Each blade of a helicopter rotor takes its pitch from two sources, the swashplate and a flybar, and this lever adds them. It rocks on a bush 4.96 mm across with 5.2 mm between its end faces; in line with that pivot, the swashplate rod's ball sits 12 mm to one side and the flybar link's ball 17 mm to the other, on opposite faces, each with an M2 screw that reaches 3.6 mm past the ball's foot. The rod pushes with 75 N in flight and 220 N if the servos stall, and 40 levers are wanted a year.

The bush sets the thickness: 5 mm leaves 0.2 mm of end play. The lever is flat, so one milling set-up makes outline and holes and keeps all three in line.

The pivot eye is 9 mm across, round a reamed 5 mm hole. At stall the bending there is 220 × 12 = 2,640 N mm on 56 mm³, or 47 MPa, which 6061 aluminium carries easily. The arms taper from 8 mm to 6 mm, since the moment falls to nothing at the balls, and end in 3 mm radii. M2 threads go right through both ends, so each ball can be screwed on from its own face without a nut. The piece is anodised.

The part in CadQuery (millimetres):

```python
"""Mixing lever."""

import cadquery as cq

LEVER_T = 5
BUSH_D = 5
SWASH_INNER = 20
MIXER_IN = SWASH_INNER
MIXER_PIVOT = 32
MIXER_OUT = 49


def lever_outline(x_in, x_out):
    """Tapered arms with rounded ends, either side of the pivot."""
    return (
        cq.Workplane("XY")
        .moveTo(x_in, 3)
        .lineTo(0, 4)
        .lineTo(x_out, 3)
        .threePointArc((x_out + 3, 0), (x_out, -3))
        .lineTo(0, -4)
        .lineTo(x_in, -3)
        .threePointArc((x_in - 3, 0), (x_in, 3))
        .close()
    )


ends = [(x - MIXER_PIVOT, 0) for x in (MIXER_IN, MIXER_OUT)]
pivot_eye = cq.Workplane("XY").circle(4.5).extrude(LEVER_T)
lever = (
    lever_outline(ends[0][0], ends[1][0])
    .extrude(LEVER_T)
    .union(pivot_eye)
    .faces(">Z")
    .workplane(origin=(0, 0, 0))
    .hole(BUSH_D)
    .pushPoints(ends)
    .hole(2)
)

result = lever
```
